A stacker's fixed mast needs a base that joins its two rails and two lift cylinders to the truck's floor. Datum: floor's front edge (x = 0, rearward positive) and centre line.

- Rails, welded on: 147 x 56 channels covering x 3 to 150, |y| 329 to 385.
- Cylinders, 60 mm across, at (190, ±330), each pushing down with up to 29.5 kN. Their M8 threads lie at x = 176.6 and 203.4, |y| = 343.4, reached from below through openings in the floor.
- Floor: 12.7 mm thick, with M16 x 30 bolts coming up at x = 50 and 105, |y| = 352, against 50 kN rearward.
- A moving roller comes down to 22 mm above the floor over those bolts.
- Moving rails, at x 3 to 150, |y| 268 to 324, come down to 20 mm above the floor.
- A wire encoder stands on the floor at x 3 to 61, y -141 to -19.
- Walls at x = 245 and |y| = 408.
- Indoor use; 300 a year.

Rails and cylinders have to keep their places to each other, so one plate carries all four. I cut it from 19 mm S355, which welds well to the rails, and drill it in a jig.

The roller leaves no room for nuts over the floor bolts. The plate itself is tapped M16, and the bolts engage 17.3 mm of its 19 mm, more than their own diameter, without standing proud. The cylinders' screws come from below in 90 degree countersinks, 18.4 mm wide, so that the plate still lies flat on the floor.

In plan it is a U. Two side fields run from x = 0 to 237 under rails and cylinders, and a 61 mm strip joins them at the rear. The 512 mm opening between them leaves the encoder on the bare floor.

CAD program (build123d, mm):

```python
"""Mast foot."""

import math
from functools import cache
from build123d import *

T19 = 19.05
CLEAR = {3: 3.4, 4: 4.5, 5: 5.5, 6: 6.6, 8: 9, 10: 11, 12: 13.5, 16: 17.5}
STEP_X = 245
RAIL_H = 56
RAIL_GAP = 5
RAIL_REAR = 150
OUTER_Y = 385
INNER_Y = OUTER_Y - RAIL_H - RAIL_GAP
TIE_Y = 400
TIE_FRONT = RAIL_REAR + 26
FOOT_BOLTS = [(x, y) for y in (-352, 352) for x in (50, 105)]
CYL_X = 190
CYL_Y = 330
FOOT_PITCH = 38
FOOT_SINK = 18.4
SIDES = (-1, 1)
DOWN = (0, 0, -1)


def polar(r, degrees):
    return r * math.cos(math.radians(degrees)), r * math.sin(math.radians(degrees))


def outline(*corners, on=Plane.XY):
    """A closed sketch through corners (u, v) or (u, v, radius)."""
    with BuildSketch() as sketch:
        Polygon(*[c[:2] for c in corners], align=None)
        for u, v, r in (c for c in corners if len(c) == 3 and c[2]):
            fillet(sketch.vertices().sort_by_distance((u, v, 0))[0], r)
    face = sketch.face()
    return on * (face if face.normal_at().Z > 0 else -face)


def both(*half):
    """Corners on one side of the u axis, and their mirror images."""
    return [*half, *[(c[0], -c[1], *c[2:]) for c in reversed(half) if c[1]]]


def facing(origin, way, x_way=None):
    """A place whose z axis points along way."""
    return Location(Plane(origin=origin, z_dir=way, x_dir=x_way))


FOOT_TAPS = [polar(FOOT_PITCH / 2, a) for a in (225, 315)]  # a cylinder's two threads, on its side away from the centre line
CYLINDER_SCREWS = [(CYL_X + x, s * (CYL_Y - y)) for s in SIDES for x, y in FOOT_TAPS]


@cache
def make_mast_foot():
    with BuildPart() as foot:
        extrude(outline(*both((TIE_FRONT, 0), (TIE_FRONT, INNER_Y - RAIL_H - 12, 20), (0, INNER_Y - RAIL_H - 12, 5), (0, TIE_Y, 5),
            (STEP_X - 8, TIE_Y, 5), (STEP_X - 8, 0))[1:]), T19)
        with Locations(*FOOT_BOLTS):
            Hole(16 / 2)
        with Locations(*[facing((*p, 0), DOWN) for p in CYLINDER_SCREWS]):
            CounterSinkHole(CLEAR[8] / 2, FOOT_SINK / 2, counter_sink_angle=90)
    return foot.part


result = make_mast_foot()
```
